A drone's propeller has two separate blades that swing on posts, so that they can be folded. This part closes the hub over the blade roots. The hub's top face is the datum, with the rotor axis at its centre.

Requirements:
- Two posts, 3.2 mm in diameter, stand 6.5 mm either side of the axis and rise 0.8 mm above the datum. Their tips have a 0.3 mm chamfer. Each has a pilot hole for a 1.4 mm screw, whose head is 2.7 mm across and 1.2 mm high.
- The blade roots, 6.6 mm across, lie just below the datum and must stay on their posts but free to turn.
- At full speed each blade pulls outward with about 22 N on its post.
- When the drone is folded, its body passes 3.3 mm above the datum, so nothing may reach that height.
- Used outdoors, and knocked by grass and twigs. Blades are changed by the user.
- 400,000 a year.

The 3.3 mm under the folded body sets the thickness. At 2.7 mm the plate leaves 0.6 mm, and the screw heads must be sunk. They sit in 3 mm pockets, 1.3 mm deep, with 0.6 mm of plate between them and the posts' sockets below.

The plate also steadies the posts. Each post's tip enters a 3.3 mm socket, 0.8 mm deep. The socket's lead-in and the post's chamfer take 0.3 mm each, so only 0.2 mm of straight wall bears. If one socket took a blade's whole 22 N, the pressure would be 22/(3.2 x 0.2), about 34 MPa. Moist nylon yields at 40 MPa or a little more, so the socket holds, but with little to spare. Nylon also survives twigs better than a brittle plastic.

The screws pull the plate down onto the hub and posts, not onto the blades, so these stay free. At 20 x 7.4 mm the plate covers both blade roots.

It is injection moulded, with 2° of draft on the sides and a chamfer round the top. A shallow recess in the middle thins the section.

CAD program (build123d, mm):

```python
"""Clamp plate. The hub's top face, the datum, lies at z = 24.4 (HUB_Z[4]); the rotor axis is the z axis."""

import math
from build123d import *

LEAD_IN = 0.3
CLEAR = 1.6
HEAD_ROOM = 3.0
POD_TOP = 18.1
END_FLOAT = 0.12
PIVOT = 6.5
PIVOT_D = 3.2
HUB_Z = (POD_TOP + END_FLOAT, 18.7, 19.2, 21.3, 24.4)
CLAMP_TOP = 27.1
CLAMP = (20, 7.4)
PIVOT_SPIGOT = 0.8
BOTTOM = (Align.CENTER, Align.CENTER, Align.MIN)
SIDES = (1, -1)


def post(x, y, z0, z1, d, lean=0.0):
    """A round boss or hole, d across at z0, which narrows by lean degrees toward z1."""
    high = abs(z1 - z0)
    with BuildPart(Plane((x, y, z0), x_dir=(1, 0, 0), z_dir=(0, 0, z1 - z0))) as part:
        if lean:
            Cone(d / 2, d / 2 - high * math.tan(math.radians(lean)), high, align=BOTTOM)
        else:
            Cylinder(d / 2, high, align=BOTTOM)
    return part.part


def bore(x, y, z0, z1, d, lean=0.0, lead=LEAD_IN):
    """A hole with a lead-in at its mouth, z0."""
    with BuildPart() as part:
        add([post(x, y, z0, z1, d, lean), post(x, y, z0, z0 + math.copysign(2 * lead, z1 - z0), d + 2 * lead, 45)])
    return part.part


CLAMP_SEAT = CLAMP_TOP - 1.3

with BuildPart() as part:
    with BuildSketch(Plane.XY.offset(HUB_Z[4])):
        RectangleRounded(*CLAMP, 3.2)
    extrude(amount=CLAMP_TOP - HUB_Z[4], taper=2)
    chamfer(part.edges().group_by(Axis.Z)[-1], 0.7)
    with BuildSketch(Plane.XY.offset(CLAMP_TOP)):
        SlotOverall(7.6, 3.6)
    extrude(amount=-0.8, mode=Mode.SUBTRACT)
    for s in SIDES:
        add([post(s * PIVOT, 0, CLAMP_TOP, CLAMP_SEAT, HEAD_ROOM), post(s * PIVOT, 0, CLAMP_TOP, HUB_Z[4], CLEAR),
             bore(s * PIVOT, 0, HUB_Z[4], HUB_Z[4] + PIVOT_SPIGOT, PIVOT_D + 0.1)], mode=Mode.SUBTRACT)

result = part.part
```
